- One half of a switch handle's grip: the side that the hand presses to switch OFF.
- Datum: r is the distance from the handle's axis; the seam with the other half is h0; the clamping screw is at s0.
- Steel lever, 4 mm thick, stands across the seam with its middle at s−2.9. It is 11 mm wide from r60.6 to r64.8, then 15 mm wide up to r101.2.
- The other half is drawn on by one 3.5 mm tapping screw at r105, which reaches h10 in this half.
- A fixed plate ends at r56; the box cover's edge is at s−24; nothing may pass r149.
- A hand, gloved or bare, may push with 150 N anywhere.
- Dry indoor air. 50,000 a year.

The hand needs a full, smooth shape, while the lever is only a 4 mm plate. I mould a hollow half in PA6-GF30 with 2.4 mm walls, from r62 to r128. Solid plastic of this height would sink and cool slowly.

The end wall has a slot 4.3 mm wide and 5.5 mm deep that drops over the lever's narrow neck. A pull along the handle goes into the steel there and not into the screw. A cross rib at r97.2 is slotted for the 15 mm part and steadies the tongue.

The screw's boss is 7 mm across. A tapered pilot hole 16.3 mm deep cores it out, so it leaves no lump under the outer skin.

The back rises from about 10 mm near the axis to over 20 mm near the tip, which keeps the hand from sliding off. The sides lean in 5° from the seam, so the half leaves its mould in a straight pull.

CAD program (CadQuery, mm):

```python
"""Black grip."""

from math import radians, tan
import cadquery as cq

LEVER_X = 96.6
LEVER_T = 4
TONGUE_W = 15
NOTCH_W = 11
GRIP_X, GRIP_START, GRIP_END, GRIP_WALL, GRIP_SCREW_AT = 101.5, 62, 128, 2.4, 105
TONGUE_END = GRIP_SCREW_AT - 3.8  # the tongue ends at the screw's boss
GRIP_PLAN = [(59, 12, 7), (69, 11.5, 8), (79, 11.5, 9), (89, 11, 9), (99, 10.5, 9), (109, 10, 9), (119, 9.5, 9), (129, 9, 9)]
BLACK_BACK = [(10, 1.5), (12, 1.5), (14, 1.5), (16, 1.5), (17.5, 1.5), (19.5, 1.5), (21.5, 1.5), (23, 1.5)]
BLACK_LEAN = 5
DRAFT = 0.6


def grip_form(rows, lean, inset):
    """The solid of a grip half, or the room in it (inset GRIP_WALL); its sides lean in from the seam at z = 0."""
    start, end, low = GRIP_START + inset, GRIP_END - inset, -1 if inset else 0
    sections = []
    for (at, inner, outer), (height, crown) in zip(GRIP_PLAN, rows):
        left, right, top = inset - inner, outer - inset, height - inset
        shift, flare = (top - crown) * tan(radians(lean)), low * tan(radians(lean))
        row = (
            cq.Workplane("YZ", origin=(at, 0, 0))
            .moveTo(left + shift, top - crown)
            .lineTo(left + flare, low)
            .lineTo(right - flare, low)
            .lineTo(right - shift, top - crown)
            .threePointArc(((left + right) / 2, top), (left + shift, top - crown))
            .close()
        )
        sections.append(row.val().fillet2D(1 if inset else 2, row.vertices(">Z").vals()))
    outline = (
        cq.Workplane("XZ")
        .polyline([(start, 0), (start, -2), (end, -2), (end, 0), (end - 6.5, 25), (start + 0.5, 25)])
        .close()
        .extrude(20, both=True)
    )
    form = cq.Workplane(obj=cq.Solid.makeLoft(sections)).intersect(outline)
    if not inset:
        form = form.faces(">X").edges("not <Z").fillet(1.5)
    return form


def grip_half(rows, lean):
    """A shell with a screw boss and a cross rib; end wall and rib are slotted for the lever."""
    lever_y = LEVER_X + LEVER_T / 2 - GRIP_X
    # boss and rib
    inside = (
        cq.Workplane("XY")
        .moveTo(GRIP_SCREW_AT, 0)
        .circle(3.5)
        .moveTo(TONGUE_END - 4, 0)
        .rect(1.4, 30)
        .extrude(25, taper=-DRAFT)
        .intersect(grip_form(rows, lean, GRIP_WALL / 2))
    )
    half = grip_form(rows, lean, 0).cut(grip_form(rows, lean, GRIP_WALL)).union(inside)
    for at, depth in ((GRIP_START + GRIP_WALL / 2, NOTCH_W / 2), (TONGUE_END - 4, TONGUE_W / 2)):
        slot = (
            cq.Workplane("XY")
            .moveTo(at, lever_y)
            .rect(GRIP_WALL + 1, LEVER_T + 0.3)
            .extrude(depth, taper=DRAFT)
        )
        half = half.cut(slot)
    return half


screw_hole = cq.Solid.makeCone(1.5, 1.3, 16.3, pnt=cq.Vector(GRIP_SCREW_AT, 0, 0))

result = grip_half(BLACK_BACK, BLACK_LEAN).cut(screw_hole)
```
